Please design the part that holds four battery sockets under the top plate of a drone's hub. The plate is 3 mm laminate with 14.6 mm openings, in a row at 26 and 52 mm to each side of the centre. Each socket has a 14 mm body with a collar, 17 mm across and 2 mm thick, that lies against the plate's underside. Below the collar's top the body runs down 12 mm; the lead's tail beneath must stay free. Countersunk M3 × 10 screws come through the plate at the centre and 68 mm to each side. Crew push and pull the plugs by hand, with up to 100 N, many times a day. The sockets carry 44.4 V and about 110 A. Stay within 160 mm along the row and 18 mm to either side of it. Yearly need: 300.

The part must trap four collars, resist 100 N either way and insulate neighbouring poles. Acetal does all three and taps cleanly, so I mill one bar, 146 × 22 × 10 mm, with no inserts.

Each socket drops into a 14.25 mm hole with a recess 17.5 mm wide and 2 mm deep. The collar fills the recess's depth, so it is shut in between bar and plate: pushing loads the bar, pulling loads the plate. Between neighbouring recesses at least 8.5 mm of plastic remains.

At 10 mm thick the bar guides most of the body and leaves the lead's tail free. The three M3 threads run right through it, and after the plate's 3 mm each screw still has 7 mm of thread. The middle screw keeps the long bar from bowing away from the plate when a plug is pushed in.

CAD program (build123d, mm):

```python
"""Socket holder."""

from collections import namedtuple
from build123d import *

Bore = namedtuple("Bore", "at way d depth kind", defaults=["drill"])
DOWN = (0, 0, -1)
PITCH = {2: 0.4, 2.5: 0.45, 3: 0.5, 4: 0.7, 5: 0.8, 6: 1}  # ISO 261, coarse
SINK_D = 6.8  # countersink for ISO 10642 M3
DRILL_POINT = 0.3  # height of a 118 degree point, in diameters
LEAD_IN = 0.4  # chamfer on reamed bores
SOCKET_XS = (52, 26, -26, -52)
SOCKET_D = 14
HOLDER_SIZE, HOLDER_SCREWS = (146, 22, 10), (-68, 0, 68)
SOCKET_COLLAR = (17, 2)  # shut in between holder and top plate
HOLDER_HOLES = [*[Bore((x, 0, 0), DOWN, SOCKET_D + 0.25, 10) for x in SOCKET_XS], *[Bore((x, 0, 0), DOWN, SOCKET_COLLAR[0] + 0.5, SOCKET_COLLAR[1], "spot") for x in SOCKET_XS],
                *[Bore((x, 0, 0), DOWN, 3, 10, "tap through") for x in HOLDER_SCREWS]]


def spun(profile):
    """A solid of revolution about z, from (r, z) corners."""
    return Solid.revolve(Face(Wire.make_polygon([(r, 0, z) for r, z in profile])), 360, Axis.Z)


def tap_drill_depth(hole):
    return hole.depth + 3 * PITCH[hole.d]


def drill(holes):
    """Cuts a table of holes into the part that is being built."""
    cuts = []
    for hole in holes:
        r = hole.d / 2
        profile = [(0, 0), (r, 0), (r, hole.depth), (0, hole.depth)]
        if hole.kind == "tap":
            core, deep = r - PITCH[hole.d] / 2, tap_drill_depth(hole)
            profile[3:] = [(core, hole.depth), (core, deep), (0, deep + 2 * DRILL_POINT * core)]
        if hole.kind == "blind":
            profile[3] = (0, hole.depth + DRILL_POINT * hole.d)
        if hole.kind == "sink":
            profile[1:2] = [(SINK_D / 2, 0), (r, SINK_D / 2 - r)]
        if hole.kind == "ream":
            profile[1:2] = [(r + LEAD_IN, 0), (r, LEAD_IN)]
        cuts.append(Plane(hole.at, z_dir=hole.way) * spun(profile))
    if cuts:
        add(cuts, mode=Mode.SUBTRACT)


with BuildPart() as part:
    with BuildSketch():
        RectangleRounded(*HOLDER_SIZE[:2], 5)
    extrude(amount=-HOLDER_SIZE[2])
    drill(HOLDER_HOLES)

result = part.part
```
